A small 12 V motor drives its gearbox through a gear on the rotor shaft. The gear goes on after the motor is closed, and the gearbox's rear plate is then passed over it. Datum: the shaft's front end, on its axis.

- Shaft: plain, 1.97 mm; no slip at 17 mN m, the stall torque.
- Driven wheel: 25 teeth, module 0.5, 20°, shifted inwards by 0.3 module. Its axis is 9.25 mm away, and it lies 0.6 to 3.1 mm behind the datum, from where it can move 0.4 mm forward.
- Ratio: 25 to 12.
- End play of the shaft: 0.5 mm in all.
- Hole in the rear plate: 7.1 mm.
- The motor's nose begins 4.7 mm behind the datum.
- Running: 6,000 rpm in both directions, greased, for 400 hours at 0 to 50 °C.
- Output: 200,000 a year, at a low price.

The ratio asks for 12 teeth. At 20° these would be undercut, so I shift them out by 0.3 module, which matches the wheel's inward shift and keeps the 9.25 mm centre distance.

Full teeth would then measure 7.3 mm across and not pass the plate's 7.1 mm hole. I top them to 7.0 mm. The contact ratio drops to about 1.3, which is low but continuous.

The teeth are 4 mm wide and overlap the wheel by 0.9 mm behind and 0.6 mm in front, so the shaft's end play doesn't uncover it. With the shaft fully back (0.25 mm) and the wheel fully forward (0.4 mm), 0.05 mm of the wheel's 2.5 mm width stands bare, which does no harm.

Both ends are free, so a hob can run straight through. The blank is turned from free-cutting brass, which is quick to machine. Brass is strong enough: 17 N mm / 3 mm = 5.7 N at the teeth, and 5.7 / (2.5 × 0.5 × 0.25) = 18 MPa at their roots, with 0.25 as form factor.

The bore is reamed to 1.95 mm, a 0.02 mm press fit, with 1.5 mm of metal below the tooth roots.

The part in build123d (millimetres):

```python
"""Pinion. Z runs forward from its rear end, which lies 4 mm behind the datum."""

from math import acos, cos, degrees, pi, radians, tan
from build123d import *

RUN = 0.03
PRESS = 0.02
MODULE, PRESSURE_ANGLE, SHIFT, THINNING = 0.5, 20, 0.3, 0.05
PINIONS = (12, 18, 16)
PINION_W = 4
PINION_D = 7  # topped, so that it passes through the rear plate's 7.1 mm hole
AXLE_D = 2 - RUN
AXLE_SEAT = AXLE_D - PRESS


def polar(radius, angle):
    return Vector(radius, 0).rotate(Axis.Z, angle)


def tip_diameter(teeth, shift):
    return MODULE * (teeth + 2 + 2 * shift)


def gear_outline(teeth, shift, topped=None):
    """Involute spur teeth with round roots, of full height or topped to a diameter; the first tooth lies on X."""
    alpha = radians(PRESSURE_ANGLE)
    base, full = MODULE * teeth / 2 * cos(alpha), tip_diameter(teeth, shift) / 2
    root, foot = full - 2.25 * MODULE, full - 2 * MODULE
    start, tip = max(base, foot), topped / 2 if topped else full

    def flank(radius, side):
        roll = acos(min(base / radius, 1))
        half = (pi / 2 + 2 * shift * tan(alpha) - THINNING / MODULE) / teeth + tan(alpha) - alpha - tan(roll) + roll
        return polar(radius, side * degrees(half))

    with BuildLine() as tooth:
        for side in (1, -1):
            ThreePointArc(flank(start, side), flank((2 * start + tip) / 3, side), flank(tip, side))
            if start > foot:
                Line(flank(foot, side), flank(start, side))
        ThreePointArc(flank(tip, -1), (tip, 0), flank(tip, 1))
        ThreePointArc(flank(foot, 1), polar(root, 180 / teeth), flank(foot, -1).rotate(Axis.Z, 360 / teeth))
    return Face(Wire([edge.rotate(Axis.Z, 360 * k / teeth) for k in range(teeth) for edge in tooth.edges()]))


with BuildPart() as pinion:
    extrude(gear_outline(PINIONS[0], SHIFT, PINION_D), PINION_W, dir=(0, 0, 1))
    Hole(AXLE_SEAT / 2)

result = pinion.part
```
